- Protects wires where they pass through a turning robot joint.
- It lies in a 14 mm bore, 103.4 mm long, made up of an aluminium flange (first 1.5 mm) and a steel tube. Both outer edges are chamfered.
- Up to 18 fine PTFE-insulated wires run through it. They are fixed beyond each end and twist a full turn either way, at up to 30 rpm.
- Wires leave both ends sideways and must not meet a sharp edge.
- It has to stay put without blocking the bore.
- It is fitted after flange and tube are joined.
- Yearly need: 4,500.

Wires that twist and slide want a slippery wall, so I use PTFE tube, 14 mm outside and 13 mm inside. The 0.5 mm wall costs little of the bore. The metal bore is 14 mm too, so I order the tube at 13.8 to 14.0 mm outside: one over size would jam on its way in.

PTFE bonds poorly, so shape holds the liner. The tube is cut to length and slid in, and both ends are flared warm to 17 mm across. The flares cover the metal edges, stop the liner from moving either way, and give the wires a mouth of 2 mm radius to bend over.

Finished, it is 106 mm long. A full turn spread along that length is 360° / 0.106 m = 3,400° a metre, which fine wires can bear. No mould is needed, only a saw and a heated forming tool.

CAD program (CadQuery, mm):

```python
"""Large axle liner. z runs from the flange toward the steel tube's far end; the flange's outer face is at z = -65.35."""

from math import sqrt
import cadquery as cq

face = -65.35  # output face
deck = 15  # top of the motor's barrel
axle_d, axle_bore = 17, 14  # hollow axle
AXLE_TOP = 23
FLANGE_EDGE = 0.8
AXLE_EDGE = 0.4
LINER_T = 0.5

flare, z0, z1 = (axle_d - axle_bore) / 2 + LINER_T, face + FLANGE_EDGE, deck + AXLE_TOP - AXLE_EDGE
r, inner = axle_d / 2, flare - LINER_T
c = sqrt(0.5)  # middle of a quarter arc

result = (
    cq.Workplane("XZ")
    .moveTo(r - flare, z0)
    .lineTo(r - flare, z1)
    .threePointArc((r - c * flare, z1 + c * flare), (r, z1 + flare))
    .lineTo(r, z1 + inner)
    .threePointArc((r - c * inner, z1 + c * inner), (r - inner, z1))
    .lineTo(r - inner, z0)
    .threePointArc((r - c * inner, z0 - c * inner), (r, z0 - inner))
    .lineTo(r, z0 - flare)
    .threePointArc((r - c * flare, z0 - c * flare), (r - flare, z0))
    .close()
    .revolve(360, (0, 0, 0), (0, 1, 0))
)
```
